Two of these a year close the left side and half the back of a robot's column, and shroud the end of its waist joint. With the origin on the floor midway between the drive wheels, 12 mm in front of their axle (x left, y back, z up), the column's outer face lies at x = 99 and has M4 threads at (y, z) = (-84, 380), (35, 392), (20, 590) and (37, 769); its round top has a radius of 63 about the waist axis at y = -40, z = 870, behind that the column slopes down to its back edge at y = 122, z = 790, and low in front its rounded corner stands 67 from the axis, at y = -97, z = 834. A waist barrel of 136 mm turns on that axis and ends at x = 58. The base cover below ends at z = 356, 197 mm from the middle; the front cover's seam runs from x = 168 at z = 350 to x = 104 at z = 795; the right half joins at x = 0; and an electronics box behind y = 143 needs an air way at its foot. The cover goes on from the left, over the finished column.

It has to slide sideways over the column's round top, so the cheek beside the waist is open inward: a 130 mm hole passes the 126 mm top, behind it and at the low front corner the opening follows the column's outline with 0.5 mm to spare, and only a narrow rim stays round it. That rim stands at x = 60, 2 mm from the turning barrel.

Side, half the back and cheek are one piece, almost 600 mm high, sintered in PA12 with 3 mm walls, filled and painted. One piece leaves no seam across the cheek.

The flank stands far out from the column at its foot, so four 12 mm pillars run in to the column's face. They are bored 8.2 mm for the screws and the driver, and each screw clamps a 4 mm floor against the plate.

At the back, a notch 40 mm wide and up to z = 400 forms half of the air way. Edges toward the front cover and the right half keep 0.3 mm, half of each seam; the foot keeps the whole 0.6 mm over the base cover.

The opening for the waist goes down to z = 795, where the front cover's seam lies. If it ended only 2 mm higher, 1.7 mm of the front wall's height, 3 mm thick, would stick out free for 60 mm under the barrel, and about 1 N at its end would snap it off.

The part in CadQuery (millimetres):

```python
"""Skirt side, left."""

import math
import cadquery as cq

WAIST_Y, WAIST_Z = -40, 870  # between the skirt's cheeks
WALL = 3
SEAM = 0.3
SKIRT_ROWS = [(356.6, 197, -205, -116, 138, 380, 30, 20), (500, 172, -160, -85, 138, 320, 26, 20), (640, 151, -124, -57, 138, 260, 22, 20),
              (770, 141, -98, -40, 138, 240, 20, 20), (888, 140, -88, -36, 138, 240, 20, 20)]
LID_ROWS = [(376, 206, 146, 480), (554, 185, 143, 476)]  # height, half width, front, rear
SKIRT_SEAM = (168, 104)  # half width of the front panel at its foot and under the cheeks
GROOVE_W, GROOVE_DEEP = 1.2, 0.8  # seams within a cover
CHEEK_X, CHEEK_R, CHEEK_Z = (60, 114), 69, 800
DECK_Z = (330, 340)
COLUMN_X, COLUMN_Y, COLUMN_R = (87, 99), 122, 63
COLUMN_OUTLINE = [(-COLUMN_Y, DECK_Z[1]), (COLUMN_Y, DECK_Z[1]), (COLUMN_Y, 790, 30), (WAIST_Y + 40, WAIST_Z + COLUMN_R, COLUMN_R),
                  (WAIST_Y - COLUMN_R, WAIST_Z + COLUMN_R, COLUMN_R), (WAIST_Y - COLUMN_R, 830, 40), (-42, 802, 16), (-56, 700), (-COLUMN_Y, 400)]
SKIRT_POSTS = [(-84, 380), (35, 392), (20, 590), (37, 769)]  # y, z on the column's side
APRON_TABS = [(-88, 440), (-44, 690)]
POST_D, POST_BORE, POST_HOLE, POST_FLOOR = 12, 8.2, 5, 4


def outline(plane, corners, inset=0.0):
    """A closed wire on a workplane from corners (u, v) or (u, v, radius), drawn `inset` further in."""
    points = [cq.Vector(c[0], c[1]) for c in corners]
    turn = math.copysign(1, sum(a.cross(b).z for a, b in zip(points, points[1:] + points[:1])))
    arcs = []
    for k, corner in enumerate(corners):
        before = (points[k] - points[k - 1]).normalized()
        after = (points[(k + 1) % len(points)] - points[k]).normalized()
        half, side = before.getAngle(after) / 2, math.copysign(1, before.cross(after).z)
        toward = (after - before).normalized()
        tip = points[k] + toward * (side * turn * inset / math.cos(half))
        r = max(corner[2] - side * turn * inset, 0.5) if len(corner) > 2 and corner[2] else 0
        arcs.append((tip - before * (r * math.tan(half)), tip + toward * (r * (1 / math.cos(half) - 1)), tip + after * (r * math.tan(half))))
    here = arcs[0][0]
    wire = plane.moveTo(here.x, here.y)
    for start, middle, end in arcs:
        if (start - here).Length > 1e-6:
            wire = wire.lineTo(start.x, start.y)
        if (end - start).Length > 1e-6:
            wire = wire.threePointArc(middle, end)
        here = end
    return wire.close()


def both_sides(half):
    """Corners of the right half, and their mirror image."""
    return half + [(-c[0], *c[1:]) for c in reversed(half) if c[0]]


def across(corners, half_width, inset=0.0):
    """An outline in y, z, extruded from -half_width to half_width."""
    return outline(cq.Workplane("YZ", origin=(-half_width, 0, 0)), corners, inset).extrude(2 * half_width)


def upright(corners, z0, z1, inset=0.0):
    """An outline in x, y, extruded from z0 to z1."""
    return outline(cq.Workplane("XY", origin=(0, 0, z0)), corners, inset).extrude(z1 - z0)


def block(x0, x1, y0, y1, z0, z1):
    return cq.Workplane("XY", origin=(x0, y0, z0)).box(x1 - x0, y1 - y0, z1 - z0, centered=False)


def rods(spots, d, start, length):
    """Cylinders along x at each (y, z), `start` away from the column's side."""
    return cq.Workplane("YZ", origin=(COLUMN_X[1] + start, 0, 0)).pushPoints(spots).circle(d / 2).extrude(length)


def plan(row, inset=0.0):
    z, half, nose, corner, rear, r_nose, r_front, r_rear = row
    corners = both_sides([(0, nose, r_nose), (half, corner, r_front), (half, rear, r_rear)])
    return outline(cq.Workplane("XY", origin=(0, 0, z)), corners, inset)


def leaning(rows, wall):
    """Sections through the rows, drawn in so far that a leaning wall keeps its thickness."""
    slopes = [max(abs(b[1] - a[1]), abs(b[2] - a[2])) / (b[0] - a[0]) for a, b in zip(rows, rows[1:])]
    return [plan(row, wall * math.hypot(1, max(slopes[max(k - 1, 0):k + 1]))).val() for k, row in enumerate(rows)]


def skirt_skin(wall=0):
    top, half, front, crown = SKIRT_ROWS[-1][0], SKIRT_ROWS[-1][1], WAIST_Y - CHEEK_R, WAIST_Z + CHEEK_R
    cheeks = (
        across([(front, CHEEK_Z, 5), (110, CHEEK_Z), (110, top - 12), (WAIST_Y + 45, crown, 60), (front, crown, CHEEK_R - 8)], 150, wall)
        .intersect(upright(both_sides([(CHEEK_X[1], front - 2), (half - 3, -20), (half - 7, 120)]), CHEEK_Z - 10, 960, wall))
        .cut(block(-CHEEK_X[0] - wall, CHEEK_X[0] + wall, -200, 200, CHEEK_Z - 10, 960))
    )
    # the two raised steps under the waist
    pads = (
        across([(-40, 790), (-88, 790), (-106, 742), (-106, 700), (-122, 688), (-113, 650), (-40, 650)], 62 - wall, wall)
        .intersect(upright(both_sides([(0, -132, 100), (62, -104, 6), (66, -30)]), 640, 800, wall))
    )
    skin = cq.Workplane(obj=cq.Solid.makeLoft(leaning(SKIRT_ROWS, wall)))
    if wall:
        skin = skin.cut(block(-200, 200, -200, 200, top - wall, top + 10))
    return skin.union(cheeks).union(pads)


def skirt_shell():
    # Pillars run in to the frame at the posts, each bored for its screw; the tabs are ribs that lie on the frame's side
    room = skirt_skin(WALL).cut(rods(SKIRT_POSTS, POST_D, 0, 140))
    for y, z in APRON_TABS:
        room = room.cut(block(COLUMN_X[1], COLUMN_X[1] + POST_FLOOR, y - 130, y + 10, z - 10, z + 10))
    shell = (
        skirt_skin()
        .cut(room)
        .cut(rods(SKIRT_POSTS, POST_BORE, POST_FLOOR, 140))
        .cut(rods(SKIRT_POSTS + APRON_TABS, POST_HOLE, 0, POST_FLOOR))
    )

    # the waist swings here; down to the front cover's seam, so that no strip is left
    shell = shell.cut(across([(-200, CHEEK_Z - 5), (WAIST_Y + 74, CHEEK_Z - 5), (WAIST_Y + 92, 1000), (-200, 1000)], CHEEK_X[0]))
    reach = CHEEK_X[0] + WALL + 1
    shell = shell.cut(cq.Workplane("YZ", origin=(-reach, WAIST_Y, WAIST_Z)).circle(CHEEK_R - 4).extrude(2 * reach))
    shell = shell.cut(across(COLUMN_OUTLINE, COLUMN_X[1], -0.5))  # slides on over the column

    columns, rows, pitch = 11, 9, 11
    holes = [((u - (columns - 1) / 2 + v % 2 / 2) * pitch, (v - (rows - 1) / 2) * pitch * 0.87)
             for v in range(rows) for u in range(columns - v % 2)]
    shell = shell.cut(cq.Workplane("XZ", origin=(0, -170, 614)).pushPoints(holes).circle(3 / 2).extrude(-90))

    for row in SKIRT_ROWS[1:3]:  # two seams across the front and round its corners
        core = plan(row, GROOVE_DEEP).extrude(2 * GROOVE_W).translate((0, 0, -GROOVE_W))
        shell = shell.cut(block(-200, 200, -200, -10, row[0] - GROOVE_W / 2, row[0] + GROOVE_W / 2).cut(core))
    return shell.cut(block(-40, 40, 120, 160, 340, LID_ROWS[0][0] + 24))  # air way


def apron_region(grow):
    low, high = SKIRT_SEAM
    return both_sides([(low + grow, 350), (high + grow, CHEEK_Z - 5 + grow)])


def make_skirt_side():
    rear = -30 + 2 * SEAM
    y, z = SKIRT_POSTS[0]
    region = (
        cq.Workplane("XZ", origin=(0, rear, 0))
        .polyline(apron_region(SEAM))
        .close()
        .extrude(rear + 300)
        .cut(block(COLUMN_X[1] - 1, COLUMN_X[1] + 80, y - 7, y + 7, z - 7, z + 7))
    )
    return skirt_shell().intersect(block(SEAM, 600, -2000, 2000, -2000, 2000)).cut(region)


result = make_skirt_side()
```
